This wheel of a servo's gear train turns above and around a fixed tower, 7.1 mm across up to 4.0 mm above the deck and 4.0 mm across up to 5.95 mm. It is fixed to a steel pinion that turns on a pin over the tower; the pinion's teeth are turned down to 4.28 mm diameter between 6.0 and 7.4 mm. A 10-tooth pinion (module 0.3, 20°, profile shift +0.4) drives it 5 to 1 from 9.0 mm away, with teeth from 0.2 to 3.6 mm. Other gears pass below 1.5 mm and above 7.9 mm, and one of 6.24 mm diameter stands on the driving axis from 3.75 mm up. Stall torque is 0.12 N·m and top speed 850 rpm, in grease. 30,000 are needed yearly.

The driving teeth are low and the pinion I must hold is high, with a tower between them. A flat wheel can't join the two, so this one is a bell: 50 teeth round its mouth, a wall 9.6 mm across, and a roof 1.3 mm thick that grips the pinion. Its 7.8 mm bore clears the tower by 0.35 mm.

The toothed rim is 15.36 mm across and has to pass between the gear below and the one standing on the driving axis. A 1.3 mm face, from 2.0 to 3.3 mm, leaves 0.45 mm or more at both sides. The tooth force is only 0.12 / 0.0075 = 16 N, so that face is enough in brass.

The roof's hole is 4.2 mm, and the pinion's turned-down teeth bite 0.04 mm into it all round. Bell, bore and tip diameter are turned in one chucking; hobbing on the bore then keeps the teeth concentric with the pinion.

CAD program (FreeCAD, mm):

```python
"""Second wheel. A bell that stands over the tower, with the teeth round its mouth.

Origin: on the axis, at the mouth, which is 2.0 mm above the deck.
"""

import math
import FreeCAD as App
import Part
from FreeCAD import Vector

BREAK = 0.1
SECOND_WHEEL = (0.3, 50, -0.4, 0.03)
PRESSURE_ANGLE = 20
BITE = 0.08  # a pinion's turned-down teeth bite into its wheel like a straight knurl
SECOND_FACE = 1.3
BELL_D = 9.6
BELL_BORE = 7.8
BELL_HIGH = 5.4
BELL_ROOF = 1.3
BELL_CHAMFER = 0.5
SECOND_STUB = 4.28


def tan(degrees):
    return math.tan(math.radians(degrees))


def turned(points):
    """A half section through the Z axis, from (radius, height) points."""
    corners = [Vector(r, 0, z) for r, z in points]
    return Part.Face(Part.makePolygon(corners + corners[:1]))


def tip_d(gear):
    module, count, shift, _ = gear
    return module * (count + 2 + 2 * shift)


def tooth_gaps(gear, z):
    """The gaps between the involute teeth of a gear; a tooth stands on +X."""
    module, count, shift, thinning = gear
    pitch, tip, step = module * count / 2, tip_d(gear) / 2, 2 * math.pi / count
    base, root = pitch * math.cos(math.radians(PRESSURE_ANGLE)), tip - 2.25 * module
    start, end = max(base, root + 0.4 * module), tip + 0.05 * module

    def involute(r):
        a = math.acos(min(base / r, 1))
        return math.tan(a) - a

    def flank(r, side):
        half_tooth = (module * (math.pi / 2 + 2 * shift * tan(PRESSURE_ANGLE)) - thinning) / (2 * pitch) + involute(pitch) - involute(r)
        a = side * (step / 2 - half_tooth)
        return Vector(r * math.cos(a), r * math.sin(a), z)

    sides = []
    for side in (-1, 1):
        curve = Part.BSplineCurve()
        curve.interpolate([flank(start + (end - start) * f, side) for f in (0, 0.15, 0.4, 0.7, 1)])
        sides.append(curve.toShape())
    outside = Part.makePolygon([flank(end, -1), Vector(tip + module, 0, z), flank(end, 1)])
    bottom = Part.Arc(flank(start, 1), Vector(root, 0, z), flank(start, -1)).toShape()
    gap = Part.Face(Part.Wire([sides[0]] + outside.Edges + [sides[1], bottom]))
    return [gap.rotated(Vector(0, 0, 0), Vector(0, 0, 1), (i + 0.5) * 360 / count) for i in range(count)]


def cut_gear(section, gear, low, high):
    """A turned blank, with teeth from one height to another."""
    # the half section stands in a tooth gap, so that the seam crosses no tooth
    half = turned(section).rotated(Vector(0, 0, 0), Vector(0, 0, 1), 180 / gear[1])
    blank = half.revolve(Vector(0, 0, 0), Vector(0, 0, 1), 360)
    return blank.cut([gap.extrude(Vector(0, 0, high - low)) for gap in tooth_gaps(gear, low)])


tip, bell, bore, roof = tip_d(SECOND_WHEEL) / 2, BELL_D / 2, (SECOND_STUB - BITE) / 2, BELL_HIGH - BELL_ROOF
section = [(BELL_BORE / 2, 0), (tip - BREAK, 0), (tip, BREAK), (tip, SECOND_FACE), (bell, SECOND_FACE), (bell, BELL_HIGH - BELL_CHAMFER), (bell - BELL_CHAMFER, BELL_HIGH),
           (bore + BREAK, BELL_HIGH), (bore, BELL_HIGH - BREAK), (bore, roof), (BELL_BORE / 2, roof)]

result = cut_gear(section, SECOND_WHEEL, 0, SECOND_FACE)
Part.show(result)
```
